- Turns 120° either way between the cheeks of a robot's forearm, and houses a pair of mitre gears. The cheeks are 70 mm apart and reach 39 mm above and below the bend axis.
- Datum: the point where the bend axis crosses the tool axis.
- One side: the bend reducer's output, 24 mm from the datum, with a 14 mm pilot, and six M3 threads and a 2 mm dowel hole, midway between two of them, on a 21 mm circle. Peak torque is 16 N m.
- Other side: a gear cartridge, also seated at 24 mm, with a 27 mm spigot and four M3 screws on a 34 mm circle.
- Both sides: a 42 mm fixed body enters through a 42 × 52 × 4 mm lip seal.
- Zero: with the wrist straight, a 3 mm gauge key enters a notch in the cheek on the reducer's side, above the bend axis, and one in this part.
- Front: a ring with a 57 mm spigot and a 71 × 3 mm foot, seated at 60 mm, with eight M3 screws on a 63 mm circle. The reducer behind it needs room back to 42 mm.
- The pinion's bearing, 24 × 8 mm, starts at 21 mm and must be held both ways.
- The gears need regreasing. IP67. 500 a year.

Three bores meet inside one closed shell. I cast it in A356 round a single sand core, with the mould parted square to the bend axis. Then it is bored from both sides and from the front, tumbled and painted.

Between the cheeks the finished width is 68 mm, which leaves 1 mm to each. The round front is 75 mm wide, but it widens only from 46 mm out, so at full bend it still passes the cheeks' edges by nearly 1 mm. A 6 mm web carries the reducer's output. Its six screws go in from the gear room, and 16 N m puts 16 / (6 × 0.0105) = 254 N on each.

The 27 mm bore for the cartridge runs on as the gear room, so the gear goes in with its cartridge. The pinion's bearing sits against a shoulder at 21 mm. A groove 0.2 mm in front of it, 1.3 mm wide, takes a 1.2 mm circlip, which leaves 0.2 + 1.3 − 1.2 = 0.3 mm for a shim that takes up the bearing's end play. The shim can't set the gears' mesh: the shoulder does for this gear, and the cartridge's seat for the other. At either, 0.1 mm changes the backlash by 2 × 0.1 × tan 20° × sin 45° = 0.05 mm, so the 21 mm and the cartridge's 24 mm both need a close tolerance.

An M4 grease inlet opens in front of that bearing and an outlet lies under the gears, so fresh grease passes both. Plugs close the two holes.

The part in build123d (millimetres):

```python
"""Wrist body."""

import math
from collections import namedtuple
from functools import cache
from build123d import *

WRIST = 80
DRAFT = math.tan(math.radians(1))
STOCK, END_STOCK = 2, 3  # left on cast faces that are machined, and on those that need draft as well
NOTCH = 3
LEAD = 0.5  # lead-in chamfers
PITCH = {3: 0.5, 4: 0.7, 5: 0.8, 6: 1, 12: 1}
CLEARANCE = {3: 3.4, 4: 4.5, 5: 5.5, 6: 6.6, 10: 11}
Frame = namedtuple("Frame", "side corner pilot pilot_height circle screws screw flange shaft shaft_length flat brake encoder encoder_d plate")
FRAME_40 = Frame(40, 5, 30, 2.5, 46, 2, 3, 5, 8, 12.5, 3.5, 24, 16, 30, 3)  # 40 mm servo flange; flat: the shaft's flat
Cup = namedtuple("Cup", "flange_d flange circle screws screw body_d body gear race out_circle out_screws out_screw pilot pilot_height dowel frame dome",
                 defaults=(0,))
CUP_14 = Cup(55, 4, 49, 6, 3, 42, 19, 35.6, 9, 21, 6, 3, 14, 2, 2, FRAME_40)
CUP_TOOL = CUP_14._replace(out_circle=29.5, pilot=22, pilot_height=11)
TOOL_THICK = CUP_TOOL.pilot_height
DOWEL_SHANK = {2: 3, 3: 4, 4: 6}
MITRE_BACK = 21
BEARING_PINION = (8, 24, 8)
SEAL = {1: (95, 110, 9), 2: (70, 78, 5), 3: (60, 68, 4), 4: (55, 70, 4), 5: (42, 52, 4), 6: (40, 47, 4)}
SHIM = (17, 0.2)
CIRCLIP_GROOVE = (25.2, 1.3)  # diameter and width


def on(way, x=0.0, y=0.0, z=0.0, turn=0.0):
    """A place on a face that looks along way, such as "+Y"."""
    normal = Vector(*(float(way[0] + "1") * (way[1] == axis) for axis in "XYZ"))
    return Location(Plane((x, y, z), (0, 1, 0) if way[1] == "X" else (1, 0, 0), normal)) * Rot(0, 0, turn)


def up(place, height):
    return place * Pos(0, 0, height)


def ring(place, circle, count, start=0.0):
    return [place * Rot(0, 0, start + 360 * k / count) * Pos(circle / 2, 0, 0) for k in range(count)]


def side(y):
    return Plane.XZ.offset(-y)


def level(z):
    return Plane.XY.offset(z)


def station(x):
    return Plane.YZ.offset(x)


def tangents(rounds, inset=0.0):
    circles = [(Vector(u, v), r - inset) for u, v, r in rounds]
    runs = []
    for (a, ra), (b, rb) in zip(circles, circles[1:] + circles[:1]):
        way = math.atan2((b - a).Y, (b - a).X) + math.asin((ra - rb) / (b - a).length)
        out = Vector(math.sin(way), -math.cos(way))
        runs.append((a + out * ra, b + out * rb))
    return runs


def outline(rounds, inset=0.0):
    if len(rounds) == 1:
        u, v, r = rounds[0]
        return Face(Wire.make_circle(r - inset, Plane((u, v, 0))))
    runs, edges = tangents(rounds, inset), []
    for (a, b), (c, _) in zip(runs, runs[1:] + runs[:1]):
        edges += [Edge.make_line(a, b), Edge.make_tangent_arc(b, b - a, c)]
    return Face(Wire(edges))


def ridged(width, height, r, v=0.0):
    """A rectangle with round corners, its top and bottom falling away a little from the middle, for draft."""
    flat = width / 2 - r
    corner, middle = height / 2 - r - 1.5 * DRAFT * flat, r + 3 * flat
    top = [(flat, corner, r), (0, height / 2 - middle, middle), (-flat, corner, r)]
    return [(way * u, v + way * w, radius) for way in (1, -1) for u, w, radius in top]


def chamfered(profile):
    """The corners (r, z) of a turned section; a third number chamfers that corner."""
    corners = []
    for before, corner, after in zip(profile[-1:] + profile[:-1], profile, profile[1:] + profile[:1]):
        here = Vector(*corner[:2])
        ends = [here + (Vector(*other[:2]) - here).normalized() * corner[2] for other in (before, after)] if corner[2:] else [here]
        corners += [(p.X, p.Y) for p in ends]
    return corners


def half_section(profile):
    return Face(Wire.make_polygon([(r, 0, z) for r, z in chamfered(profile)]))


def skinned(sections, ruled=False):
    return Solid.make_loft([s.outer_wire() for s in sections], ruled)


def drafted(plane, rounds, start, end, inset=0.0, slope=DRAFT):
    """A prism that has its outline at end and widens toward start."""
    return skinned([plane(start) * outline(rounds, inset - abs(end - start) * slope), plane(end) * outline(rounds, inset)], True)


def edged(plane, rounds, start, end, radius, inset=0.0, slope=DRAFT):
    """The same with the edge at end rounded."""
    way = math.copysign(radius, end - start)
    turns = [math.radians(a) for a in range(0, 91, 15)]
    lip = [plane(end - way + way * math.sin(a)) * outline(rounds, inset + radius * (1 - math.cos(a) + slope * math.sin(a))) for a in turns]
    return drafted(plane, rounds, start, end - way, inset, slope) + skinned(lip)


def both(half):
    return half + half.mirror(Plane.XZ)


def turned(profile, place=Location()):
    return place * Solid.revolve(half_section(profile), 360, Axis.Z)


def rod(place, d, start, end):
    return up(place, min(start, end)) * Solid.make_cylinder(d / 2, abs(end - start))


def block(x0, y0, z0, x1, y1, z1):
    return Solid.make_box(x1 - x0, y1 - y0, z1 - z0, Plane((x0, y0, z0)))


class Flat(namedtuple("Flat", "name places width height")):
    def solid(self):
        return block(-self.width / 2, -self.height / 2, 0, self.width / 2, self.height / 2, 3 * STOCK)


class Seat(namedtuple("Seat", "name places d depth fit above cored sharp", defaults=(False, STOCK + 1, 0, False))):
    """A round, flat-bottomed seat. One that fits is bored and, unless sharp, has a lead-in. cored: the hole that is there before."""

    def solid(self):
        r = self.d / 2
        mouth = [(r, -LEAD), (r + LEAD, 0), (r + LEAD, 0.1), (0, 0.1)] if self.fit and not self.sharp else [(r, self.above), (0, self.above)]
        return turned([(0, -self.depth), (r, -self.depth), *mouth])


def drill_point(d):
    return d / 2 / math.tan(math.radians(59))


class Drilled(namedtuple("Drilled", "name places d depth flat above", defaults=(False, 0))):
    def solid(self):
        r = self.d / 2
        return turned([(0, self.above), (r, self.above), (r, -self.depth), (0, -self.depth - drill_point(self.d) * (not self.flat))])


class Reamed(namedtuple("Reamed", "name places d depth")):
    def solid(self):
        r, pilot = self.d / 2, self.d / 2 - 0.1
        return turned([(0, 0), (r, 0), (r, -self.depth), (pilot, -self.depth), (pilot, -self.depth - 1),
                       (0, -self.depth - 1 - drill_point(2 * pilot))])


class Tapped(namedtuple("Tapped", "name places d depth")):
    def solid(self):
        r, core, drilled = self.d / 2, (self.d - PITCH[self.d]) / 2, self.depth + 2 * PITCH[self.d]
        return turned([(0, 0), (r, 0), (r, -self.depth), (core, -self.depth), (core, -drilled), (0, -drilled - drill_point(2 * core))])


class Notch(namedtuple("Notch", "name places length depth above", defaults=(STOCK,))):
    """A slot with round ends that runs along x."""

    def solid(self):
        return Solid.extrude(level(-self.depth) * outline([(0, 0, NOTCH / 2), (self.length, 0, NOTCH / 2)]), (0, 0, self.depth + self.above))


class Groove(namedtuple("Groove", "name places d width bore")):
    def solid(self):
        return rod(Location(), self.d, 0, self.width)


def machine(features):
    """Takes the features off the part being built."""
    for feature in features:
        tool = feature.solid()
        add([place * tool for place in feature.places], mode=Mode.SUBTRACT)


def output_holes(cup, face):
    if cup is CUP_TOOL:
        return [face * Rot(0, 0, way + spread) * Pos(cup.out_circle / 2, 0) for way in (0, 180, 270) for spread in (-16, 16)]
    return ring(face, cup.out_circle, cup.out_screws)


def dowel_hole(unit, face):
    circle, count = (unit.out_circle, unit.out_screws) if isinstance(unit, Cup) else (unit.circle, unit.screws)
    return ring(face, circle, 1, 0 if unit is CUP_TOOL else 180 / count)


def dowel_seat(unit, face):
    return Reamed("reducer dowel", dowel_hole(unit, face), unit.dowel, DOWEL_SHANK[unit.dowel])


def output_face(cup, face, web):
    """What a link's web gets where a cup reducer's output bolts to it."""
    return [Seat("output pilot", [face], cup.pilot, web + STOCK, fit=True),
            Drilled("output screws", output_holes(cup, face), CLEARANCE[cup.out_screw], web + STOCK),
            dowel_seat(cup, face)]


def seal_seat(face, axis):
    return Seat("seal seat", [face], SEAL[axis][1], SEAL[axis][2], fit=True, cored=SEAL[axis][0])


FORE_RIM = 43
WRIST_FRONT, WRIST_R, WRIST_HUB, WRIST_SIDE, J5_WEB = 63, 37.5, 33, 34, 6
WRIST_SECTIONS = [(-50, 33.8, 36, 33.3), (-38, 34, 35.5, 27), (-22, 34, 34, 16), (-6, 34, 32, 7)]  # x, half width, half height, corner
RING_FOOT_D, RING_FOOT, RING_SPIGOT, RING_CIRCLE, RING_SCREWS = 71, 3, 57, 63, 8
CARTRIDGE_SPIGOT = 27
CARTRIDGE_CIRCLE = 34
J5_OUTPUT = on("+Y", y=FORE_RIM - CUP_14.body)
J5_SIDES = [on("+Y", y=WRIST_SIDE), on("-Y", y=-WRIST_SIDE)]
CARTRIDGE = on("-Y", y=-J5_OUTPUT.position.Y)
J6_AXIS = on("-X")
RING = up(J6_AXIS, WRIST_FRONT - RING_FOOT)
J6_SEAT = WRIST - TOOL_THICK - CUP_TOOL.body
J6_ROOM = J6_SEAT - 8
GEAR_CHAMBER = [(0, 0, 26), (-10, 20, 6), (-10, -20, 6)]
GREASE_INLET = on("+Z", -35, 0, 34.5)  # it opens in front of the pinion's bearing
GREASE_OUTLET = on("-Z", z=1 - WRIST_HUB)  # it opens into the gear chamber, so that new grease passes the bearing and the gears
WRIST_PLUGS = [GREASE_INLET, GREASE_OUTLET]
WRIST_ZERO = on("+Z", 0, WRIST_SIDE, WRIST_HUB, turn=-90)
PINION_SHIM = up(J6_AXIS, MITRE_BACK + BEARING_PINION[2])
PINION_CLIP = up(PINION_SHIM, SHIM[1])


@cache
def wrist_outside():
    with BuildPart() as p:
        add(turned([(0, 46), (WRIST_SIDE - 0.5, 46), (WRIST_R, 54), (WRIST_R, WRIST_FRONT + END_STOCK), (0, WRIST_FRONT + END_STOCK)], J6_AXIS))
        add(skinned([station(x) * outline(ridged(2 * y, 2 * z, r)) for x, y, z, r in WRIST_SECTIONS]))
        add(both(drafted(side, [(0, 0, WRIST_HUB)], 0, WRIST_SIDE + STOCK)))
    return p.part


@cache
def wrist_room():
    with BuildPart() as p:
        add(both(edged(side, GEAR_CHAMBER, 0, 15, 4)))
        add(turned([(0, 0), (9, 0), (9, J6_ROOM + STOCK), (RING_SPIGOT / 2 - STOCK, J6_ROOM + STOCK),
                    (RING_SPIGOT / 2 - STOCK, WRIST_FRONT + END_STOCK), (0, WRIST_FRONT + END_STOCK)], J6_AXIS))
        add([rod(J5_SIDES[1], CARTRIDGE_SPIGOT - 2 * STOCK, 0, -WRIST_SIDE),
             *(rod(face, CUP_14.body_d - STOCK, STOCK, J5_OUTPUT.position.Y + STOCK - WRIST_SIDE) for face in J5_SIDES)])
    return p.part


WRIST_CUTS = [
    *[Seat("side", [face], 92, 0, above=4) for face in J5_SIDES],
    *[seal_seat(face, 5)._replace(cored=CUP_14.body_d - STOCK) for face in J5_SIDES],
    *[Seat("flange pocket", [up(face, -SEAL[5][2])], CUP_14.body_d + 2, WRIST_SIDE - SEAL[5][2] - J5_OUTPUT.position.Y, above=0)
      for face in J5_SIDES],
    *output_face(CUP_14, J5_OUTPUT, J5_WEB),
    Seat("gear room", [CARTRIDGE], CARTRIDGE_SPIGOT, 2 * J5_OUTPUT.position.Y - J5_WEB, fit=True),
    Tapped("cartridge screws", ring(CARTRIDGE, CARTRIDGE_CIRCLE, 4, 45), 3, 6.5),
    Flat("front", [up(J6_AXIS, WRIST_FRONT)], 80, 80),
    Seat("ring recess", [up(J6_AXIS, WRIST_FRONT)], RING_FOOT_D + 0.4, RING_FOOT, above=0),
    Seat("ring pilot", [RING], RING_SPIGOT, WRIST_FRONT - RING_FOOT - J6_ROOM, fit=True),
    Seat("bearing seat", [up(J6_AXIS, J6_ROOM)], BEARING_PINION[1], J6_ROOM - MITRE_BACK, fit=True),
    Seat("gear way", [up(J6_AXIS, MITRE_BACK)], 22, MITRE_BACK - 6, above=0),
    Tapped("ring screws", ring(RING, RING_CIRCLE, RING_SCREWS, 22.5), 3, 6),
    Groove("circlip groove", [PINION_CLIP], *CIRCLIP_GROOVE, BEARING_PINION[1]),
    Notch("notches in the rim", ring(up(J6_AXIS, WRIST_FRONT), RING_FOOT_D, RING_SCREWS, 22.5), 2, 2),
    Drilled("grease plug face", WRIST_PLUGS, 9, 0, True, 2),
    Tapped("grease plug", WRIST_PLUGS, 4, 7.5),
    Drilled("grease way", [up(GREASE_INLET, -8)], 3.3, 16),
    Notch("zero notch", [WRIST_ZERO], 2, 2),
]

with BuildPart() as p:
    add(wrist_outside())
    add(wrist_room(), mode=Mode.SUBTRACT)
    machine(WRIST_CUTS)

result = p.part
```
